At the rear of each rubber track, a wheel turns the track round. We need its hub, 40 a year.

- The wheel's rim is an S355 disc, 20 mm thick with a 70 mm bore. It must become one piece with the hub, centred on its length.
- The hub turns on a fixed 20 mm axle, held between two legs 142 mm apart.
- Two 6204 bearings (20 × 47 × 14 mm) have their outer faces 110 mm apart. A 20 × 47 × 7 mm seal sits outside each, with 2 mm between them for a circlip.
- The bearings' inner rings are 28.6 mm across and must turn free of the hub.
- Track tension loads the wheel with 5.8 kN, and 10 kN at peak, at about 55 rpm.
- It runs in mud and water. Grease is packed between the bearings.

Mud and 10 kN peaks call for well-supported bearings, and the disc has to be welded on. S355 welds readily to a disc of the same steel, so I turn the hub from S355 bar in two chuckings, and leave 0.5 mm of metal on the walls and shoulders of the bearing seats. The weld can pull the seats out of round and out of line by as much as their 0.02 mm fit, so they are bored to size, true to each other, once the disc is on and has cooled.

It is 128 mm long, which leaves 7 mm to each leg. One straight seat at each end, 46.98 mm across, takes both bearing and seal; the 0.02 mm of interference holds the outer rings. Between the seats the bore narrows to 36 mm. That gives each outer ring a 5.5 mm shoulder, clears the inner rings and leaves room for grease.

The disc slides onto a 69.8 mm register and stops against a 78 mm shoulder, which centres it on the length. The register runs 10 mm past the disc to give the weld a corner. Beyond that the bosses drop to 56 mm, leaving 4.5 mm of wall round the seats.

The part in CadQuery (millimetres):

```python
"""Idler hub."""

import cadquery as cq

BEARINGS = {"6203": (17, 40, 12, 24.4), "6204": (20, 47, 14, 28.6), "6208": (40, 80, 18, 53)}  # bore, outside, width, inner ring
PRESS = 0.02
RIM_T = 20
WHEEL_W = 110
WHEEL_BORE = 36
WHEEL_BOSS = 56
WHEEL_L = 128
HUB_D = 70


def chamfered(points):
    """(r, z) or (r, z, chamfer) corners of a turned profile, with the chamfers cut."""
    out = []
    for k, point in enumerate(points):
        here = cq.Vector(*point[:2])
        ends = [here + (cq.Vector(*points[n % len(points)][:2]) - here).normalized() * point[2] for n in (k - 1, k + 1)] if len(point) > 2 else [here]
        out += [(end.x, end.y) for end in ends]
    return out


def wheel_bore():
    """From +z to -z: two seats for a seal and a bearing 6204, whose shoulders clear the inner rings. The room between is packed with grease."""
    end, seat = WHEEL_L / 2, WHEEL_W / 2 - BEARINGS["6204"][2]
    r = (BEARINGS["6204"][1] - PRESS) / 2
    upper = [(r, end, 0.8), (r, seat), (WHEEL_BORE / 2, seat)]
    return upper + [(p[0], -p[1], *p[2:]) for p in upper[::-1]]


IDLER_HUB = [(WHEEL_BOSS / 2, -WHEEL_L / 2, 1), (WHEEL_BOSS / 2, -RIM_T), (HUB_D / 2 + 4, -RIM_T, 1), (HUB_D / 2 + 4, -RIM_T / 2), (HUB_D / 2 - 0.1, -RIM_T / 2), (HUB_D / 2 - 0.1, RIM_T, 1),
             (WHEEL_BOSS / 2, RIM_T), (WHEEL_BOSS / 2, WHEEL_L / 2, 1), *wheel_bore()]

result = (
    cq.Workplane("XZ")
    .polyline(chamfered(IDLER_HUB))
    .close()
    .revolve(360, (0, 0, 0), (0, 1, 0))
)
```
